This short hollow shaft passes the wrist-tilt drive from a splined coupling to a mitre gear, and stays in the wrist when that is taken off. From the wrist centre toward the elbow, it carries the gear (bore 30, from 26 to 41 mm, 4 mm key, 1 mm shims on both sides), bearings of 30 × 62 × 16 at 42 mm and 35 × 62 × 14 at 92 mm, a lip seal on 35 mm at 120 to 130 mm, and the coupling (32 teeth, module 1) from 149 to 167 mm. Inside it runs a second shaft of 17 mm, whose bearings, 24 mm outside, lie at 23 to 29 and 150.5 to 155.5 mm, with a wave washer, 1.5 mm high, from 149 mm to the second bearing, and a 24 mm seal at 160 to 167 mm. Torque peaks at 18 N m at 2,700 rpm, in grease; 300 a year.

Everything sits on one axis, so the piece is turned, with ground seats, and the spline is hobbed. The challenge is wall thickness between inner and outer seats. I use 42CrMo4 so that the spline and the seal's track resist wear. Quenched and tempered, at about 30 HRC, it is still too soft for the track, where the lip rubs at 4.9 m/s: the track must be induction-hardened to 55 HRC before it is ground.

The bore is 19 mm, 1 mm clear of the inner shaft, and opens to 24 mm at both ends for its bearings and seal. The wall is 2.3 mm under the gear's circlip groove, 3 mm under the keyway and 2.75 mm under the spline's roots. There 18 N m makes only 6.4 MPa.

Outside, a 40 mm land between the bearings gives both a shoulder. The rear bearing and seal go on over the spline, so its tips are 34 mm and a cone leads up to 35 mm. A 29 mm neck in front of the teeth gives the hob its run-out.

CAD program (build123d, mm):

```python
"""J5 stub."""

import math
from typing import NamedTuple
from build123d import *

def spin(angle):
    return Rot(0, 0, angle)


def polar(radius, *angles):
    return tuple((radius * math.cos(math.radians(a)), radius * math.sin(math.radians(a))) for a in angles)


class Turned(NamedTuple):
    """Outer and inner contour as (radius, z), both rising, and grooves as (floor diameter, from, to)."""

    outside: tuple
    inside: tuple
    grooves: tuple = ()


def stepped(z, *steps):
    """A contour from z through steps of (diameter, up to z)."""
    starts = (z, *(to for _, to in steps))
    return tuple(p for (d, to), start in zip(steps, starts) for p in ((d / 2, start), (d / 2, to)))


def contour(outside, inside=None, grooves=(), edge=0.5):
    """A turned section with its outer corners and bore mouths chamfered."""
    inside = inside or ((0, outside[0][1]), (0, outside[-1][1]))
    loop, sides = [Vector(p) for p in (*outside, *inside[::-1])], ([], [])
    for k, p in enumerate(loop):
        a, b = loop[k - 1] - p, loop[(k + 1) % len(loop)] - p
        size = min(edge, 0.4 * a.length, 0.4 * b.length)
        sharp = p.X > 0 and b.normalized().cross(a.normalized()).Z > 0.99
        sides[k >= len(outside)].extend((q.X, q.Y) for q in ((p + a.normalized() * size, p + b.normalized() * size) if sharp else (p,)))
    return Turned(tuple(sides[0]), tuple(sides[1][::-1]), grooves)


class Gear(NamedTuple):
    module: float
    teeth: int
    start: float
    end: float
    bore: float
    key: tuple = ()  # width, and depth in the hub

    @property
    def tip(self):
        return self.module * (self.teeth + 2)


FLOOR = Location()
BACKLASH = 0.04  # of a mesh, in modules; each gear takes half
SHIM = 1
BEARINGS = {"6000": (10, 26, 8), "6001": (12, 28, 8), "6007": (35, 62, 14), "6206": (30, 62, 16), "6801": (12, 21, 5), "6802": (15, 24, 5), "6806": (30, 42, 7), "6812": (60, 78, 10), "6901": (12, 24, 6)}
TUBE_SEAT = 30
TUBE_D = 35
TUBE_BORE = 19
SMALL_MITRE, LARGE_MITRE = (1.5, 22, 7, 12.2, 22, 20), (2, 28, 8, 26, 41, 40)  # module, teeth, face width, front, back, hub
INPUT_MITRE = (*LARGE_MITRE[:3], 25, 35, 30)
SMALL_SHOULDER, LARGE_SHOULDER, INPUT_SHOULDER = (mitre_[4] + SHIM for mitre_ in (SMALL_MITRE, LARGE_MITRE, INPUT_MITRE))
MITRE_CLIP_AT = LARGE_MITRE[3] - SHIM
CLIP = {10: (9.6, 1, 3.3, 1.8), 30: (28.6, 1.5, 5, 3.5), 35: (33, 1.5, 5.6, 3.9)}  # DIN 471: groove, thickness, lug, width
KEY_WIDE = 4
KEY_SUNK = 2.5
SHORT_KEY = 8
STUB_KEY = 36


def clip_groove(d, z, way, sizes=None):
    """The groove of a circlip that lies against a face at z, toward way; the clip bears on its far flank."""
    floor, thick = sizes or CLIP[d][:2]
    return (floor, *sorted((z - way * 0.1, z + way * thick)))


J5_STUB_END = 167
J5_SPLINE = Gear(1, 32, 0, 18, 30.5)
J5_NECK = (29, 29)
J5_NOSE = ((J5_SPLINE.tip / 2, 0), (J5_SPLINE.tip / 2, J5_NECK[1] + 2), (TUBE_D / 2, J5_NECK[1] + 5))  # the cones lead bearings and lip seals on
SHAFT_SEAL, NOSE_BEARING = (15, 24, 7), 11.5  # the inner shaft's seal, in the splined end, and how far in from that end the bearing behind it begins
STUB_BEARING_AT = 92
STUB_NOSE_AT = J5_STUB_END - NOSE_BEARING - BEARINGS["6802"][2]
WAVE_HIGH = 1.5


def nose(points, end, way):
    """A splined end at that z, whose shaft lies toward way."""
    return tuple((r, end + way * z) for r, z in points)[::way]


def neck(spline, sizes, end, way):
    return (sizes[0], *sorted((end + way * spline.end, end + way * sizes[1])))


def teeth_at(spline, end, way):
    start, stop = sorted((end, end + way * spline.end))
    return spline._replace(start=start, end=stop)


J5_STUB_TEETH = teeth_at(J5_SPLINE, J5_STUB_END, -1)
MITRE_BEARING_END = SMALL_SHOULDER + BEARINGS["6901"][2]
J5_STUB = contour(
    (*stepped(21, (TUBE_SEAT, LARGE_SHOULDER + BEARINGS["6206"][2]), (40, STUB_BEARING_AT)), (TUBE_D / 2, STUB_BEARING_AT), *nose(J5_NOSE, J5_STUB_END, -1)),
    stepped(21, (BEARINGS["6901"][1], MITRE_BEARING_END), (TUBE_BORE, STUB_NOSE_AT - WAVE_HIGH), (SHAFT_SEAL[1], J5_STUB_END)),
    (clip_groove(TUBE_SEAT, MITRE_CLIP_AT, -1), neck(J5_SPLINE, J5_NECK, J5_STUB_END, -1)), 0.4,
)  # fmt: skip


def revolved(face, points):
    """A solid of revolution about the face's z through (radius, z); a third number rounds that corner."""
    with BuildPart() as solid:
        with BuildSketch(Plane.XZ) as section:
            with BuildLine():
                Polyline(*[p[:2] for p in points], close=True)
            make_face()
            for p in points:
                if len(p) > 2:
                    fillet(section.vertices().sort_by_distance((p[0], p[1], 0))[0], p[2])
        revolve(axis=Axis.Z)
    return solid.part.moved(face)


def cut(*tools):
    add(list(tools), mode=Mode.SUBTRACT)


def turn(shape):
    """Starts a piece from its turned section."""
    add(revolved(FLOOR, (*shape.outside, *shape.inside[::-1])))
    for d, start, end in shape.grooves:
        cut(revolved(FLOOR, stepped(start, (d, end)) + stepped(start, (d + 8, end))[::-1]))


def keyway_at(d, z):
    """The floor of a keyway in a shaft along z; it faces +x."""
    return Plane((d / 2 - KEY_SUNK, 0, z), (0, 0, 1), (1, 0, 0)).location


def keyways(d, length, places):
    with BuildSketch() as slot:
        SlotCenterToCenter(length, KEY_WIDE)
    cut(*(Solid.extrude(slot.face(), (0, 0, 5)).moved(keyway_at(d, z)) for z in places))


def hub_keyway(d, key, start, end):
    cut(Solid.make_box(d / 2 + key[1], key[0], end - start, Plane((0, -key[0] / 2, start))))


def half_tooth(module, teeth, radius):
    """Half the angle of a 20 degree involute tooth at that radius."""
    pressure, base = math.radians(20), module * teeth / 2 * math.cos(math.radians(20))
    roll = math.acos(min(base / radius, 1))
    return math.degrees((math.pi - BACKLASH) / (2 * teeth) + math.tan(pressure) - pressure - math.tan(roll) + roll)


def tooth_gaps(gear):
    """The gaps of a spur gear that has a tooth on +x."""
    pitch = gear.module * gear.teeth / 2
    root, tip, foot = pitch - 1.25 * gear.module, pitch + 1.2 * gear.module, max(pitch * math.cos(math.radians(20)), pitch - 1.25 * gear.module)
    flank = [(r, half_tooth(gear.module, gear.teeth, r)) for r in (foot, 0.55 * foot + 0.45 * tip, tip)]
    lower, upper = [polar(r, a)[0] for r, a in flank], [polar(r, 360 / gear.teeth - a)[0] for r, a in flank]
    floor = polar(root, flank[0][1], 360 / gear.teeth - flank[0][1]) if foot > root else ()
    with BuildSketch() as gap:
        with BuildLine():
            ThreePointArc(*lower)
            ThreePointArc(*upper)
            Line(lower[2], upper[2])
            Polyline(lower[0], *floor, upper[0])
        make_face()
    groove = Solid.extrude(gap.face(), (0, 0, gear.end - gear.start))
    return [groove.moved(Pos(0, 0, gear.start) * spin(360 * k / gear.teeth)) for k in range(gear.teeth)]


def spur(blank, gear):
    """Starts a piece as a spur gear, with its keyway if it has one."""
    turn(blank)
    cut(*tooth_gaps(gear))
    if gear.key:
        hub_keyway(gear.bore, gear.key, blank.inside[0][1], gear.end)


with BuildPart() as stub:
    spur(J5_STUB, J5_STUB_TEETH)
    keyways(TUBE_SEAT, SHORT_KEY, (STUB_KEY,))

result = stub.part
```
